Please close the underside of a spraying drone's body with a removable cover, 200 a year. Datum: middle of the body's flat underside, y rearward.

The opening to cover is 160 × 232 mm, with M3 threaded posts behind the face at (±91, ±60). A hose distributor hangs 14 mm below the face in the middle, and an 8 mm hose curls round it down to 21 mm.

The cover's side walls carry the connections:
- On +x, a grommet for a 20 mm hole at y = −34 and a socket for a 16 mm hole at y = 14.
- On −x, a grommet at y = 22 and sockets at y = −12 and 80.

Grommet flanges are 24 mm across, socket flanges 20 mm. A 5 mm lamp looks down at (50, 38). The battery straps below begin 80 mm under the face.

Sun, rain and pesticide mist reach it, and any water that gets in must run out.

This is a shallow pan that carries little load, in a number too small for an injection mould, so I vacuum-form it from 3 mm ASA sheet, which stands sunlight. The pan has 1.33 times the area of its mouth, so the sheet thins there to 2.2 mm on average, close to the 2.1 mm drawn. The flange stays near 3 mm, not the 2.2 mm drawn, which takes 0.8 mm off the screws' reach into their posts. The holes are trimmed afterwards.

The connections set the depth. At 32 mm deep, with sides leaning 28°, the sloping wall is 36 mm high, which takes a 24 mm grommet flange between the corner radii. The lean also lets the pan off its tool and turns the plugs slightly downward, so water runs off them. The floor clears the hose by 9 mm.

The pan is 170 × 242 mm at the top, so it passes outside the opening, and narrows to 136 × 200 mm at the floor. A flat flange of 196 × 252 mm seats on the body, wide enough at the sides for the four screws. Four 5 mm drains lie near the floor's corners, where water collects when the aircraft stands tilted.

The part in FreeCAD (millimetres):

```python
"""Belly cover."""

import FreeCAD as App
import Part
from FreeCAD import Vector

INNER_POST = (91, 60)
SHELL_WALL = 2.1
BELLY_TOP, BELLY_FLOOR, BELLY_DEPTH, BELLY_FLANGE, BELLY_LIP = (170, 242), (136, 200), 32, (196, 252), 2.2
BELLY_PORTS = [(1, -34, 20), (-1, 22, 20), (-1, -12, 16), (-1, 80, 16), (1, 14, 16)]  # side, y, diameter: battery leads, hose, pump, flow meter, radar
BELLY_DRAINS = (56, 88)
DRAIN_D = 5
STATUS_LAMP = (50, 38)


def quad(x, y, about=0):
    """Four points, mirrored about x = 0 and y = about."""
    return [(sx * x, about + sy * y) for sx in (1, -1) for sy in (1, -1)]


INNER_HOLES = quad(*INNER_POST)


def rod(d, start, end):
    """A round feature from one point to another."""
    way = end - start
    return Part.makeCylinder(d / 2, way.Length, start, way)


def holes(d, points, z0, z1):
    return [Part.makeCylinder(d / 2, z1 - z0, Vector(x, y, z0)) for x, y in points]


def rounded(width, length, radius, z=0):
    x, y = width / 2 - radius, length / 2 - radius
    corners = [(x, y, 0), (-x, y, 90), (-x, -y, 180), (x, -y, 270)]
    arcs = [Part.makeCircle(radius, Vector(cx, cy, z), Vector(0, 0, 1), a, a + 90) for cx, cy, a in corners]
    edges = []
    for arc, following in zip(arcs, arcs[1:] + arcs[:1]):
        start = arc.valueAt(arc.LastParameter)
        end = following.valueAt(following.FirstParameter)
        edges += [arc, Part.makeLine(start, end)]
    return Part.Wire(edges)


def belly_skin(inset):
    """The faceted pan, hanging from z = 0."""
    def level(size, z, draw_in):
        return rounded(size[0] - 2 * draw_in, size[1] - 2 * draw_in, 7 - inset, z)

    floor = inset - BELLY_DEPTH
    skin = Part.makeLoft([level(BELLY_FLOOR, floor, 0.55 * inset), level(BELLY_TOP, 0, 1.15 * inset)], True, True)
    return skin.makeFillet(4 - inset, [e for e in skin.Edges if e.CenterOfMass.z < floor + 0.01])


def belly_port(side, y):
    """The middle and outward direction of a port on the belly's left or right wall, half way down."""
    lean = (BELLY_TOP[0] - BELLY_FLOOR[0]) / 2
    origin = Vector(side * (BELLY_TOP[0] - lean) / 2, y, -BELLY_DEPTH / 2)
    return origin, Vector(side * BELLY_DEPTH, 0, -lean).normalize()


flange = Part.Face(rounded(*BELLY_FLANGE, 8)).extrude(Vector(0, 0, -BELLY_LIP))
piece = belly_skin(0).fuse(flange).removeSplitter()
piece = piece.cut(belly_skin(SHELL_WALL))

cuts = holes(3.4, INNER_HOLES, -BELLY_LIP, 0)
cuts += holes(5.1, [STATUS_LAMP], -BELLY_DEPTH, 0)
cuts += holes(DRAIN_D, quad(*BELLY_DRAINS), -BELLY_DEPTH, 0)
for side, y, d in BELLY_PORTS:
    origin, out = belly_port(side, y)
    cuts.append(rod(d, origin + out, origin - out * 4))

result = piece.cut(cuts).removeSplitter()
Part.show(result)
```
